- One of two biting jaws on a toy claw, which should look like an animal's head.
- Datum: its pivot, with the jaw shut; x toward the tip, bite facing −y.
- Pivot pin at (0, 0) and drive pin at (0, −24), both 12.1 mm across and free to turn. The drive pin pulls with up to 75 N.
- It swings open by 62.6°. The claw's centre line is at y = −38.5. Open, the tip must stand at least 75 mm from that line; shut, the two tips must meet before anything else does.
- The opposite jaw has eleven teeth, 1.9 mm high at 5.3 mm pitch, the first at x = 18.15.
- A rubber band, 1.5 mm square and 60 mm long when flat, comes from (−78.5, 11.5) and must open the jaw from every position. It pulls 2 to 3 N.
- Bite at the tip: up to 18 N.
- 10,000 a year, for indoor play.

An animal's outline with fine teeth needs no tooling on a laser, so I cut it from 3 mm plywood with the face grain along the blade. I choose a crocodile.

Twelve teeth at 5.3 mm pitch start at x = 15.5, so the other jaw's teeth fall in their gaps. The chin is at (77, −38.1), 0.4 mm short of the centre line. The jaw therefore turns 0.3° past parallel and the chins touch first, while the teeth still have clearance. Open, the chin stands 89 mm from the centre line.

The band hooks under a spur on the back, rooted at x = 35.5. There its lever about the pivot is 33 mm open and 11 mm shut, always on the opening side.

Both pin holes are 12.5 mm. The round cheek hole, 23.5 mm, takes off nearly a gram and leaves 7.9 mm of wood to either pin hole. Two slanted ovals make the eye, and a third the nostril.

The part in FreeCAD (millimetres):

```python
"""Left jaw."""

import math

import FreeCAD as App
import Part
from FreeCAD import Vector

T = 3  # basswood plywood
HOLE = 12.5  # both pin holes
CRANK = 24  # jaw pivot to drive pin
JAW_REAR, JAW_BACK, JAW_R = -12, 14.5, 2.5
BEVEL_OUT, BEVEL_IN, BEVEL_END = 8.6, -32.4, 6  # the two bevels at the rear
SPUR_ROOT, SPUR_END, SPUR_W, SPUR_GAP, SPUR_R = 35.5, 41.3, 3, 3, 1
UNDER_SPUR = JAW_BACK - SPUR_W
BROW, BROW_FOOT, EYELID, EYE_CORNER = (48, UNDER_SPUR - SPUR_GAP), (50.5, 0.6), (58, -1.7), (60.7, -9)
SNOUT_BOW, SNOUT_TOP, SNOUT_TIP, CHIN = (67.2, -20.5), (79.4, -32.2), (80.6, -35), (77, -38.1)
BITE_Y, TOOTH_PITCH, TOOTH_H = -37.9, 5.3, 1.9  # BITE_Y is half-way up the teeth
FIRST_TOOTH, TEETH = 15.5, 12  # of the left jaw; the right jaw's teeth stand in the gaps between these
CHEEK, CHEEK_D = (23, -12), 23.5
OVALS = {  # centre, length, width, slant
    "nostril": ((66.2, -31), 7.3, 4.8, 0),
    "large eye": ((51.4, -9.6), 8.5, 3.5, -50),
    "small eye": ((55.7, -4.9), 5.6, 2.3, -50),
}


def corners(solid, *points):
    """The solid's upright edges at these points."""
    return [min(solid.Edges, key=lambda e: e.CenterOfMass.distanceToPoint(Vector(*point, T / 2))) for point in points]


def arc(start, middle, end):
    """The edge of an arc through three points."""
    return Part.Arc(start, middle, end).toShape()


phase = 1

zigzag = [(FIRST_TOOTH + k * TOOTH_PITCH / 2, BITE_Y - phase * (-1) ** k * TOOTH_H / 2) for k in range(2 * TEETH - 1)]
spur_tip = [(SPUR_END, UNDER_SPUR), (SPUR_END, JAW_BACK)]
rear = [(JAW_REAR, BEVEL_OUT), (JAW_REAR, BEVEL_IN)]
points = [BROW_FOOT, BROW, (SPUR_ROOT, BROW[1]), (SPUR_ROOT, UNDER_SPUR), *spur_tip, (BEVEL_END, JAW_BACK), *rear,
          (BEVEL_END, BITE_Y), (FIRST_TOOTH - TOOTH_PITCH / 4, BITE_Y), *zigzag, CHIN]

# The round in the eye corner touches the snout's circle from inside and the eyelid's from outside
corner = Vector(*EYE_CORNER, 0)
snout = Part.Circle(Vector(*SNOUT_TOP, 0), Vector(*SNOUT_BOW, 0), corner)
eyelid = Part.Circle(corner, Vector(*EYELID, 0), Vector(*BROW_FOOT, 0))
snout_reach, eyelid_reach = snout.Radius - JAW_R, eyelid.Radius + JAW_R
span = eyelid.Center - snout.Center
gap = span.Length
along = (snout_reach**2 - eyelid_reach**2 + gap**2) / (2 * gap)
aside = math.sqrt(snout_reach**2 - along**2)
foot = snout.Center + span * (along / gap)
sideways = Vector(-span.y, span.x, 0) * (aside / gap)
centre = min((foot + sideways, foot - sideways), key=corner.distanceToPoint)
round_start = snout.value(snout.parameter(centre))
round_middle = centre + (corner - centre).normalize() * JAW_R
round_end = eyelid.value(eyelid.parameter(centre))

outline = Part.Wire(Part.makePolygon([Vector(*point, 0) for point in points]).Edges + [
    arc(Vector(*CHIN, 0), Vector(*SNOUT_TIP, 0), Vector(*SNOUT_TOP, 0)),
    arc(Vector(*SNOUT_TOP, 0), Vector(*SNOUT_BOW, 0), round_start),
    arc(round_start, round_middle, round_end),
    arc(round_end, Vector(*EYELID, 0), Vector(*BROW_FOOT, 0)),
])
blade = Part.Face(outline).extrude(Vector(0, 0, T))
blade = blade.makeFillet(JAW_R, corners(blade, *rear, BROW, BROW_FOOT))
blade = blade.makeFillet(SPUR_R, corners(blade, *spur_tip))

# Pivot and drive pin
holes = [Part.makeCylinder(HOLE / 2, T, Vector(0, y, 0)) for y in (0, -CRANK)]
holes.append(Part.makeCylinder(CHEEK_D / 2, T, Vector(*CHEEK, 0)))
for centre, length, width, slant in OVALS.values():
    oval = Part.Ellipse(Vector(*centre, 0), length / 2, width / 2).toShape()
    oval.rotate(Vector(*centre, 0), Vector(0, 0, 1), slant)
    holes.append(Part.Face(Part.Wire([oval])).extrude(Vector(0, 0, T)))

result = blade.cut(holes)
Part.show(result)
```
